Most of the electrics of a dispensing machine, about 10 kg, hang on one carrier inside the cabinet's back. You arrange them. The carrier lies on two horizontal rails whose slots, for M5 nuts, are 800 apart; the opening between posts is 940 wide, and the rails' outer edges are 890 apart.

It carries, with hole patterns for M4:
- three servo drives 45 x 136, holes 150 apart upright
- computer 230 x 170, 250 x 120
- mains filter, 84
- three solid state relays 60 x 45, 47.6, without heat sinks of their own, about 5 W together
- a 400 mm device rail, three holes at 190
- two wiring ducts 640 long, 560
- earth bar, 138, and one earth lug
- a circuit board 170 x 80 on ten M3 pillars, 40 x 70 pitch

Devices are fitted from the front. Forty a year.

The relays decide the material: they need a heat sink, so the carrier is bare aluminium. Left uncoated, it also gives the earth lug metal to bite on. At 5 mm thick it takes M4 and M3 threads directly, seven pitches for M4, so everything on the list screws on from the front without nuts.

The size is 680 x 820. The ducts are 640 long, and four M5 holes at ±280, ±400 meet the rail slots. Computer and drives, the tall units, go at the top. A duct runs below them, then the device rail and the circuit board, then the second duct. Relays, filter and earth bar sit at the bottom. Each row thus has a duct next to it.

The sheet is laser-cut flat, with 5 mm corners, and the threads are cut in a jig. Nothing is bent.

The model, in FreeCAD:

```python
"""Backplate. Thick enough for M4 threads, and the heat sink of the solid state relays."""

import FreeCAD as App
import Part
from FreeCAD import Vector

Z = Vector(0, 0, 1)


def grid(xs, ys, zs):
    """All the points that have one of these x, y and z."""
    many = lambda v: v if isinstance(v, (list, tuple)) else [v]
    return [(x, y, z) for x in many(xs) for y in many(ys) for z in many(zs)]


def row(count, pitch, middle=0):
    return [middle + (k - (count - 1) / 2) * pitch for k in range(count)]


def pair(half, middle=0):
    return (middle - half, middle + half)


def moved(points, by):
    return [tuple(Vector(*p) + Vector(*by)) for p in points]


CLEAR = {3: 3.4, 4: 4.5, 5: 5.5, 6: 6.6, 8: 9}
BACKPLATE, BACKPLATE_SCREWS = (680, 820, 5), grid(pair(280), pair(400), 0)
SERVO_DRIVES, SERVO_DRIVE_SCREWS = grid(row(3, 70, 200), 200, 0), grid(0, pair(75), 0)
COMPUTER_AT, COMPUTER_SCREWS = (-180, 190, 0), grid(pair(125), pair(60), 0)
FILTER_AT, FILTER_SCREWS = (240, -230, 0), grid(pair(42), 0, 0)
RELAYS = grid(row(3, 80, -210), -230, 0)
RELAY_SCREWS = grid(pair(23.8), 0, 0)
DIN_AT = (120, -40, 0)
DIN_SCREWS = grid(row(3, 190), 0, 0)
DUCTS = grid(0, (70, -140), 0)
DUCT_SCREWS = grid(pair(280), 0, 0)
BOARD_AT = (-200, -35, 0)
BOARD_SCREWS = grid(row(5, 40), pair(35), 0)
EARTH_AT = (300, -330, 0)
EARTH_BAR_AT = (60, -230, 0)
EARTH_BAR_SCREWS = grid(pair(69), 0, 0)


def drill(shape, points, way, d, depth):
    return shape.cut([Part.makeCylinder(d / 2, depth, Vector(*p), way) for p in points])


w, h, t = BACKPLATE
under = lambda places, screws: [p for at in places for p in moved(screws, at)]

piece = Part.makeBox(w, h, t, Vector(-w / 2, -h / 2, -t))
piece = piece.makeFillet(5, [e for e in piece.Edges if e.BoundBox.ZLength > t / 2])
piece = drill(piece, BACKPLATE_SCREWS, -Z, CLEAR[5], t)
piece = drill(piece, moved(BOARD_SCREWS, BOARD_AT), -Z, 3, t)
piece = drill(piece, under(SERVO_DRIVES, SERVO_DRIVE_SCREWS) + under([COMPUTER_AT], COMPUTER_SCREWS) + under([FILTER_AT], FILTER_SCREWS)
              + under(RELAYS, RELAY_SCREWS) + under([DIN_AT], DIN_SCREWS) + under(DUCTS, DUCT_SCREWS) + under([EARTH_BAR_AT], EARTH_BAR_SCREWS) + [EARTH_AT], -Z, 4, t)

result = piece
Part.show(result)
```
